- Core of a preloaded spring pack inside a hollow piston; two per valve, 16,000 a year.
- Datum: the piston's inner floor. Behind it is a blind hole, 5 mm across and 5 deep, for fixing. The piston's bore is 15.5 mm.
- The spring is 15 outside, 11 inside. It starts 1.2 mm above the datum and pushes with 103 to 146 N.
- A sliding seat with a 6.7 mm hole travels 7 mm along this part. An M4 x 10 screw keeps it on, and the underside of the screw's head must sit 27.9 mm above the datum, since this sets the valve's centre.
- The screw is tightened to 0.8 Nm. Greased, -25 to 70 °C.

One turned piece joins piston, spring and stop screw, so only one length matters: 27.9 from collar to stem end, held within 0.03.

- A 15 collar, 1.2 thick, carries the spring. A 10.5 spigot, 3 high, centres it.
- The 6.5 stem leaves 0.1 all round in the seat's hole.
- M4 is tapped 12 deep for the 10 screw. Round the thread about 21 mm² remains. Tightening clamps it with about 0.8 / (0.2 x 0.004) = 1,000 N, or some 50 MPa, far more than the spring does.
- A knurled pin, 5.1 x 4.5, presses into the 5 hole. The spring pushes the collar one way and pulls the screw the other, so the preload closes inside this part and the press fit carries none of it.

6061-T6 keeps the moving mass low, and anodising protects the sliding stem. The pin needs a second chucking.

The part in FreeCAD (millimetres):

```python
"""Spring guide."""

import FreeCAD as App
import Part
from FreeCAD import Vector

RECESS_H = 1.5
BUFFER_T = 2
COVER_SCREW_D = 4
COVER_SCREW_PITCH = 0.7
EDGE, BREAK = 0.4, 0.2  # chamfers of turned edges
STROKE = 7
PISTON_H = 5.5
THIMBLE_L = 27.7
THIMBLE_FLOOR = 1.3
PISTON_Z = BUFFER_T - RECESS_H + STROKE
SPOOL_Z = PISTON_Z + PISTON_H
SPRING_D = 15
COLLAR_H, SPIGOT_D, SPIGOT_H = 1.2, 10.5, 3
SEAT_L = 13
SEAT_FLOOR = 1.5
STEM_D, STEM_THREAD, STEM_DEPTH = 6.5, 12, 14
PIN_D, PIN_L = 5.1, 4.5  # knurled, and pressed into the piston's nose; the knurl is drawn plain
PACK_L = SPOOL_Z + THIMBLE_L - THIMBLE_FLOOR  # from the cap to the piston's floor
GUIDE_L = PACK_L - SEAT_L + SEAT_FLOOR


def edge_height(edge):
    return edge.CenterOfMass.z


spigot = Part.makeCylinder(SPIGOT_D / 2, COLLAR_H + SPIGOT_H)
spigot = spigot.makeChamfer(EDGE, [max(spigot.Edges, key=edge_height)])
collar = Part.makeCylinder(SPRING_D / 2, COLLAR_H)
stem = Part.makeCylinder(STEM_D / 2, GUIDE_L)
stem = stem.makeChamfer(BREAK, [max(stem.Edges, key=edge_height)])
pin = Part.makeCylinder(PIN_D / 2, PIN_L, Vector(0, 0, -PIN_L))
pin = pin.makeChamfer(EDGE, [min(pin.Edges, key=edge_height)])
guide = collar.fuse(spigot).fuse(stem).fuse(pin).removeSplitter()

# M4
top = Vector(0, 0, GUIDE_L)
down = Vector(0, 0, -1)
guide = guide.cut(Part.makeCylinder(COVER_SCREW_D / 2, STEM_THREAD, top, down))
guide = guide.cut(Part.makeCylinder((COVER_SCREW_D - COVER_SCREW_PITCH) / 2, STEM_DEPTH, top, down))

result = guide.removeSplitter()
Part.show(result)
```
